An oil-filled plastic battery box has a flange round its mouth, 368 x 424 mm outside with 12 mm corners. This part lies under that flange and takes the screws from both sides. Measured from the box's centre, fourteen M6 lid screws come down at x = ±173, y = ±55 and ±165, and at y = ±201, x = 0 and ±110; they reach 6.4 mm below the flange. Each runs in a steel sleeve, 10 mm across, that stands on this part. Four more M6 screws come up 6.4 mm from below at x = ±173, y = ±110, through two 25 mm wide bearers on which the box hangs. The box body below the flange is 316 x 372 mm, and the part must pass over it. The full box weighs about 50 kg, doubled when the crane snatches. It works in seawater; two a year.

Eighteen loose nuts under a flange, inside a cage, would be hard to hold and would sink into the plastic. A single tapped steel ring replaces them and gives the sleeves something firm to stand on, so that the lid screws don't squeeze the flange.

The outside follows the flange. The opening is 321 x 377 mm, which clears the box body by 2.5 mm all round and leaves a band 23.5 mm wide. Beside the side holes, 8 mm of metal are left outside and 9.5 inside. Both long sides rest on the bearers, so the 1 kN of a snatch goes down through them by plain contact, and the four lower screws keep the box from lifting or sliding.

At 8 mm thick, the ring gives each M6 screw its full 6.4 mm of thread, and no tip comes out at the far side. It is laser-cut from 316 plate, tapped, chamfered and painted.

CAD program (CadQuery, mm):

```python
"""Nut ring."""

import cadquery as cq

SIDES = (-1, 1)
LEG_X = 198
LEG = 25
TUB_W = 316
TUB_L = 372
FLANGE_RIM = 26
FLANGE_R = 12
FLANGE_W, FLANGE_L = TUB_W + 2 * FLANGE_RIM, TUB_L + 2 * FLANGE_RIM
BEARER_X = LEG_X - LEG
RING_T, RING_ROOM = 8, 5  # steel rings under the flange and over the lid take the screws' pull
SIDE_BOLTS = [(side * BEARER_X, y) for side in SIDES for y in (-165, -55, 55, 165)]
BOX_SCREWS = [(side * BEARER_X, end * 110) for side in SIDES for end in SIDES]  # from below, through the bearers
END_BOLTS = [(x, side * (FLANGE_L / 2 - 11)) for side in SIDES for x in (-110, 0, 110)]


def rounded_plate(width, length, r, t):
    return cq.Workplane("XY").rect(width, length).extrude(t).edges("|Z").fillet(r)


def flange_ring(t, width, length, r, hole):
    return (
        rounded_plate(FLANGE_W, FLANGE_L, FLANGE_R, t)
        .cut(rounded_plate(width, length, r, t))
        .faces(">Z")
        .workplane(origin=(0, 0, 0))
        .pushPoints(SIDE_BOLTS + END_BOLTS)
        .hole(hole)
    )


ring = (
    flange_ring(RING_T, TUB_W + RING_ROOM, TUB_L + RING_ROOM, RING_ROOM / 2, 6)
    .faces(">Z")
    .workplane(origin=(0, 0, 0))
    .pushPoints(BOX_SCREWS)
    .hole(6)
)

result = ring
```
